This part surrounds the fan of a model jet's power unit, holds its motor and straightens the air behind the fan. Positions run forward from the motor's mounting face.

- Airframe: foam cradle locating on 55.4 mm diameter; a 20 mm strap or glue must stop forward creep.
- Motor: flat face 20.8 mm across, 8.98 mm register, and an 8.8 mm tower that passes on forward. Four M2 threads, 3.75 mm deep, on a 14 mm circle; M2 × 6 screws from the front with 5 mm washers, 0.3 mm thick.
- Fan: 49.7 mm across, blades from 24.2 to 29.2 mm; hub 21.4 mm across, rear face at 23 mm.
- Removable intake ring: rear face at 34 mm, socket 52.7 mm across and 2.5 mm deep, with a 53.3 mm snap groove whose 45° ramp starts at 35.3 mm.
- Air arrives at 62 m/s with 25° of swirl, counter-clockwise seen from the front.
- Loads: 9.5 N forward and 0.1 N·m from the motor.
- 30,000 a year.

The fan needs a close, round bore and the motor a stiff seat on the same axis, so I mould both as one piece in PA6-GF30. The bore is 50.7 mm at the blades, which leaves a 0.5 mm tip gap, and has 0.7° of draft. Two slides form the outside, with bands at 55.4 mm and 22.5 mm between them for the strap.

Eight vanes, about 1 mm thick, join duct and seat. They meet the air at 22° and end along the axis, and their hollow sides are shaped to release along it.

The seat is a cup with a 2.5 mm floor, so the M2 × 6 screws engage 3.2 mm and stop inside their threads. A disc gate in the floor's centre fills the part evenly. It is drilled out and the hole reamed to 9 mm, since a moulded fit would let the motor sit off centre. The front spigot, 52.5 mm across, has three 0.4 mm barbs with 45° undersides for the ring.

The part in CadQuery (millimetres):

```python
"""Duct. Z runs forward from its rear rim, which lies 7.5 mm forward of the motor's mounting face."""

from math import cos, radians, sin, tan
import cadquery as cq

DRAFT, SHUT_OFF = tan(radians(0.7)), tan(radians(3))
CAP_CONE_H = 6
CAP_RIM_H = 1
LEAD_IN = 0.3
FLUX_L = 13
BASE_H = 5.5
REGISTER_D = 9
MOUNTS = 4
MOUNT_PCD = 14
MOUNT_AT = 7.5
MOUNT_CLEAR = 2.2
DUCT_D, DUCT_L, BAND_D, BAND_H, BAND_SLOPE, BAND_R = 53.5, 29, 55.4, 2, 0.1, 0.3
DUCT_BORE, SPIGOT_D, SPIGOT_H = 50.7, 52.5, 2.5  # the bore holds at the blades
BARBS, BARB, BARB_AT, BARB_R = 3, 0.4, 1.1, 10  # the intake ring flexes over them, and pulls off over their ramps
SEAT_END_D, SEAT_DROP = 21.2, 7.5
SEAT_D, SEAT_H, SEAT_BORE, SEAT_FLOOR = 21.8, 14.5, 19.2, 2.5
VANES, VANE_AT = 8, 22.5
VANE_T, VANE_TAIL_T, VANE_R, VANE_TURN = 1.1, 0.9, 32, 22
BLADE_H = 5
BLADE_FOOT = 1.2
BELL_GAP = 1
HUB_GAP = 1
FLUX_Z = CAP_CONE_H + CAP_RIM_H
MOUNT_Z = FLUX_Z + FLUX_L + BELL_GAP + BASE_H
DUCT_Z = MOUNT_Z + SEAT_DROP
ROTOR_Z = DUCT_Z + SEAT_H + HUB_GAP


def polar(r, angle, z=0):
    return cq.Vector(r * cos(radians(angle)), r * sin(radians(angle)), z)


def bore_r(z):
    """The duct's inner radius at z above its rear rim."""
    return DUCT_BORE / 2 + (z - (ROTOR_Z - DUCT_Z + BLADE_FOOT + BLADE_H / 2)) * DRAFT


def vane_point(angle, offset=0):
    """On a vane's camber line, which leaves along the axis at the rear rim; offset is toward the convex side."""
    return polar(VANE_R + offset, angle) - cq.Vector(VANE_R, 0, 0)


def behind_vane():
    """The room behind a vane's hollow side, which the mould's rear half forms."""
    nose = vane_point(VANE_TURN)
    edge = nose - cq.Vector(VANE_T / 2 + 0.05, 0, 0)
    return (
        cq.Workplane("YZ")
        .moveTo(0, 0)
        .threePointArc(vane_point(VANE_TURN / 2), nose)
        .lineTo(edge.x, edge.y)
        .lineTo(edge.x - edge.y * SHUT_OFF, 0)
        .close()
        .extrude(DUCT_D / 2)
    )


hole = REGISTER_D

band, body, spigot, seat = BAND_D / 2, DUCT_D / 2, SPIGOT_D / 2, SEAT_D / 2
ledge, catch, floor = DUCT_L - SPIGOT_H, DUCT_L - SPIGOT_H + BARB_AT, SEAT_FLOOR - SEAT_DROP

vane = (
    cq.Workplane("YZ")
    .moveTo(-VANE_T / 2, 0)
    .lineTo(-VANE_TAIL_T / 2, -SEAT_DROP)
    .lineTo(VANE_TAIL_T / 2, -SEAT_DROP)
    .lineTo(VANE_T / 2, 0)
    .threePointArc(vane_point(VANE_TURN / 2, VANE_T / 2), vane_point(VANE_TURN, VANE_T / 2))
    .tangentArcPoint(vane_point(VANE_TURN, -VANE_T / 2), relative=False)
    .threePointArc(vane_point(VANE_TURN / 2, -VANE_T / 2), vane_point(0, -VANE_T / 2))
    .close()
    .extrude(body - 1)
)
# the trailing edge sweeps back to the end of the seat
vane = vane.cut(
    cq.Workplane("XZ")
    .polyline([(SEAT_END_D / 2 + 0.6, -SEAT_DROP), (band, -SEAT_DROP), (band, 0), (bore_r(0) - 1, 0)])
    .close()
    .extrude(VANE_T, both=True)
)

# they turn the draft of bore and seat round behind each vane
pads = cq.Workplane("XZ")
for r, way in ((bore_r(0), -1), (seat, 1)):
    pads = pads.polyline(
        [(r, 0), (r + way * SEAT_H * DRAFT, SEAT_H), (r - way / 2, SEAT_H), (r - way / 2, 0)]
    ).close()
pads = pads.revolve().intersect(behind_vane())

# a crescent that fades into the spigot at both ends
barb = (
    cq.Workplane("XZ")
    .polyline([
        (BARB_R - 0.2, catch - 0.2), (BARB_R + BARB, catch + BARB), (BARB_R + BARB, catch + BARB + 0.2),
        (BARB_R - 0.1, DUCT_L - 0.1), (BARB_R - 0.2, DUCT_L - 0.1),
    ])
    .close()
    .revolve(44)
    .rotate((0, 0, 0), (0, 0, 1), -22)
    .translate((spigot - BARB_R, 0, 0))
)

section = (
    cq.Sketch()
    .polygon([
        (bore_r(0), 0), (band, 0), (band, BAND_H - BAND_SLOPE), (body, BAND_H), (body, ledge - BAND_H),
        (band, ledge - BAND_H + BAND_SLOPE), (band, ledge), (spigot, ledge), (spigot, DUCT_L),
        (bore_r(DUCT_L), DUCT_L), (bore_r(0), 0),
    ])
    .vertices(">X")
    .fillet(BAND_R)
)
duct = cq.Workplane("XZ").placeSketch(section).revolve()
duct = duct.union(
    cq.Workplane("XZ")
    .polyline([
        (0, -SEAT_DROP), (SEAT_END_D / 2, -SEAT_DROP), (seat, 0), (seat - SEAT_H * DRAFT, SEAT_H), (0, SEAT_H),
    ])
    .close()
    .revolve()
)
for i in range(VANES):
    angle = VANE_AT + i * 360 / VANES
    duct = duct.union(vane.rotate((0, 0, 0), (0, 0, 1), angle))
    duct = duct.union(pads.rotate((0, 0, 0), (0, 0, 1), angle))
for i in range(BARBS):
    duct = duct.union(barb.rotate((0, 0, 0), (0, 0, 1), 90 + i * 360 / BARBS))

# the seat's bore, and the register hole with its lead-in
duct = duct.cut(
    cq.Workplane("XZ")
    .polyline([
        (0, -SEAT_DROP), (hole / 2 + LEAD_IN, -SEAT_DROP), (hole / 2, LEAD_IN - SEAT_DROP), (hole / 2, floor),
        (SEAT_BORE / 2, floor), (SEAT_BORE / 2 + (SEAT_H - floor) * DRAFT, SEAT_H), (0, SEAT_H),
    ])
    .close()
    .revolve()
)
duct = duct.cut(
    cq.Workplane("XY", origin=(0, 0, floor))
    .polarArray(MOUNT_PCD / 2, MOUNT_AT, 360, MOUNTS)
    .circle(MOUNT_CLEAR / 2)
    .extrude(-SEAT_FLOOR)
)

result = duct
```
